A work lamp stands on top of a robot's bumper, but the bumper bar is only 10 mm deep and the lamp's foot is 37.5 mm long. The rest of the foot needs support. Distances run rearward from the back of the steel plate, 4 mm thick and 20 mm high, that carries the bar.

- The foot's flat underside lies level with the tops of bar and plate. It is 35 mm wide and reaches 25 mm rearward.
- Its one M8 thread is 15 mm rearward, on the foot's centreline, and is 10 mm deep. The M8 × 12 button-head screw comes from below.
- The lamp weighs 0.31 kg with its foot and pivot bolt, with its centre about 55 mm above the seat. Jolts reach 10 g.
- Wet litter and washing.
- Needed: 20 a year, two for each robot.

This is a small flat tab, welded by its straight edge to the back of the plate, with its top flush so that the foot sits on one level surface. I cut it from 4 mm S355, to match the plate it is welded to. It is coated together with that plate.

It is 34 mm wide and 26 mm long, which supports the foot to its rear end. The two free corners are rounded to 6 mm. The 9 mm hole, 15 mm from the weld, lets the M8 screw find its thread and leaves 8 mm between its head and the plate. With 4 mm of tab, 8 mm of screw enters the foot.

A 10 g jolt gives 30 N at 55 mm, or about 1.7 N m. Across the 25 mm left beside the hole that is 1,700 / (25 × 4² / 6), or about 26 MPa.

CAD program (FreeCAD, mm):

```python
"""Lamp shelf."""

import FreeCAD as App
import Part
from FreeCAD import Vector

CLEAR = {3: 3.4, 4: 4.5, 5: 5.5, 6: 6.6, 8: 9}  # clearance holes, ISO 273
BAR_T = 10
BAR_FRONT = -374
BAR_BACK = BAR_FRONT + BAR_T
BRACKET_T = 4
SHELF_W, SHELF_L, FOOT_SCREW_Y = 34, 26, -345

half = SHELF_W / 2
shelf = Part.makeBox(SHELF_W, SHELF_L, BRACKET_T, Vector(-half, 0, 0))
corners = [
    e for e in shelf.Edges
    if abs(abs(e.CenterOfMass.x) - half) < 0.01 and abs(e.CenterOfMass.y - SHELF_L) < 0.01
]
shelf = shelf.makeFillet(6, corners)
shelf = shelf.cut(
    Part.makeCylinder(CLEAR[8] / 2, BRACKET_T + 2, Vector(0, FOOT_SCREW_Y - BAR_BACK - BRACKET_T, -1))
)

result = shelf
Part.show(result)
```
